The turntable of a welding positioner needs a central spindle with a clear 50 mm passage. Measuring down from the table's seat, a gear with a 140 mm bore and 20 mm web lies from 30 mm; a 130 mm seal from 90 to 102; a tapered bearing 110 x 170 x 38 from 108 to 146; another, 100 x 150 x 32, from 336 to 368, followed by a 2 mm MB20 tab washer and a KM20 locknut that sets the play; and an 80 mm seal from 411 to 421. The table centres on 100 mm, up to 22 mm deep, and takes eight M12 screws on a 220 mm circle; the gear has eight more midway between them, and two 16 mm pins on 180 mm join both. With the axis horizontal, 1,000 kg acts 387 mm beyond the seat; torque is 3 kN m. Make 150 a year.

I turn the spindle all over from C45 bar, and grind bearing seats and seal tracks in one holding so that they run true to each other. At the upper bearing the load bends it with 9.81 x (387 + 127) = 5.0 kN m. On 110 mm with a 50 mm bore that is 40 MPa, so the bearings set the diameters, not strength.

The diameters step down from the flange, so everything below it goes on from underneath. The upper bearing is pressed against a shoulder. The lower one must slide on its 100 mm seat, because the locknut moves it to take up play. At a full 100.00 mm it would bind, as the bearing's bore may be up to 0.02 mm smaller. So the seat is drawn at 99.965 mm and ground to between 99.955 and 99.975 mm, which leaves even the tightest bearing 0.005 mm. The locknut's thread is drawn no larger, as the bearing passes over it.

The flange is 250 x 30 mm. It has eight threads for the table and, between them, eight counterbored holes whose screw heads sink below the table's seat. A 22 mm spigot centres the table.

The model, in build123d:

```python
"""Spindle. Hollow; shaft seats of a 32022 and a 32020, and a KM20 thread with its relief.
z points up to the table, whose seat is at z = 208."""

from math import cos, radians, sin
from build123d import *

SPIGOT_PLAY = 0.1  # off the diameter of a large spigot that centres a bolted piece
GRIP = 0.03  # on the diameter of a bearing ring that is pressed home
SLIDE = 0.035  # off the diameter of the lower bearing's seat, where the locknut moves it; ground to 99.955 to 99.975
DOWEL_D = 16
GEAR_W = 50
HOUSING_BOTTOM = -203
UPPER_BEARING, UPPER_Z = (110, 170, 38), 62
LOWER_BEARING, LOWER_Z = (100, 150, 32), -128
UPPER_SEAL, LOWER_SEAL = (130, 170, 12), (80, 100, 10)
NUT_Z = LOWER_Z - LOWER_BEARING[2]
NUT_THREAD_L = 25
SHOULDER_R = 2
TAB_SLOT_Z, TAB_SLOT_L, TAB_SLOT_W, TAB_SLOT_H = NUT_Z - 16, 44, 12, 4
END_COVER_T = 14
GEAR_Z = 128
GEAR_WEB = 20
GEAR_BORE = 140
FLANGE_Z, FLANGE_D, FLANGE_T, SPIGOT_D, SPIGOT_H = GEAR_Z + GEAR_W, 250, 30, 100, 22  # the spigot centres the table before its pins enter
TABLE_DOWEL_CIRCLE = 180
TABLE_BORE = 50
TABLE_CIRCLE = 220
M12_CLEAR, M12_SINK_D, M12_SINK = 13.5, 20, 13  # hole and counterbore of a cap screw
UNDER = (Align.CENTER, Align.CENTER, Align.MAX)


def polar(r, angle):
    return r * cos(radians(angle)), r * sin(radians(angle))


def circle_of(d, count, start=0):
    return [polar(d / 2, start + 360 * k / count) for k in range(count)]


def outline(corners):
    """A sketch through corners (u, v), rounded where they are (u, v, radius)."""
    with BuildSketch() as sketch:
        Polygon(*[c[:2] for c in corners], align=None)
        for u, v, radius in (c for c in corners if len(c) == 3):
            fillet(sketch.vertices().sort_by_distance((u, v, 0))[0], radius)
    return sketch.sketch


def turned(corners, plane=Plane.XZ, axis=Axis.Z, mode=Mode.ADD):
    """Revolves a half section (radius, height)."""
    revolve(plane * outline(corners), axis, mode=mode)


def drill(face, places, d, depth):
    """Holes into a face."""
    with Locations(*[Location(face) * Pos(*place) for place in places]):
        Cylinder(d / 2, depth, align=UNDER, mode=Mode.SUBTRACT)


TABLE_DOWELS = circle_of(TABLE_DOWEL_CIRCLE, 2, 22.5 / 2)  # midway between two bolts

top, bore, track = FLANGE_Z + FLANGE_T, TABLE_BORE / 2, UPPER_SEAL[0] / 2
upper, lower, spigot, gear = (UPPER_BEARING[0] + GRIP) / 2, (LOWER_BEARING[0] - SLIDE) / 2, (SPIGOT_D - SPIGOT_PLAY) / 2, (GEAR_BORE - SPIGOT_PLAY) / 2
shoulder, tail, end, nose = UPPER_Z + UPPER_BEARING[2], LOWER_SEAL[0] / 2, HOUSING_BOTTOM - END_COVER_T - 3, NUT_Z - NUT_THREAD_L
with BuildPart() as spindle:
    turned([(bore, end), (tail - 1, end), (tail, end + 3), (tail, nose, SHOULDER_R), (lower - 2, nose), (lower, nose + 2),
            (lower, NUT_Z - 1), (lower - 1.5, NUT_Z - 1), (lower - 1.5, NUT_Z + 2), (lower, NUT_Z + 4), (lower, LOWER_Z + 5),
            (upper - 2, LOWER_Z + 15), (upper - 2, UPPER_Z - 5), (upper, UPPER_Z), (upper, shoulder, SHOULDER_R), (track - 1, shoulder),
            (track, shoulder + 3), (track, FLANGE_Z - GEAR_WEB - 5), (gear, FLANGE_Z - GEAR_WEB), (gear, FLANGE_Z, SHOULDER_R),
            (FLANGE_D / 2 - 1, FLANGE_Z), (FLANGE_D / 2, FLANGE_Z + 1), (FLANGE_D / 2, top - 1), (FLANGE_D / 2 - 1, top),
            (spigot, top), (spigot, top + SPIGOT_H - 1), (spigot - 1, top + SPIGOT_H), (bore, top + SPIGOT_H)])
    drill(Plane.XY.offset(top), circle_of(TABLE_CIRCLE, 8), 12, FLANGE_T)
    drill(Plane.XY.offset(top), circle_of(TABLE_CIRCLE, 8, 22.5), M12_CLEAR, FLANGE_T)
    drill(Plane.XY.offset(top), circle_of(TABLE_CIRCLE, 8, 22.5), M12_SINK_D, M12_SINK)
    drill(Plane.XY.offset(top), TABLE_DOWELS, DOWEL_D, FLANGE_T)
    with BuildSketch(Plane.YZ.offset(lower - TAB_SLOT_H)):  # slot for the tab washer
        with Locations((0, TAB_SLOT_Z)):
            SlotOverall(TAB_SLOT_L, TAB_SLOT_W, rotation=90)
    extrude(amount=TAB_SLOT_H, mode=Mode.SUBTRACT)

result = spindle.part
```
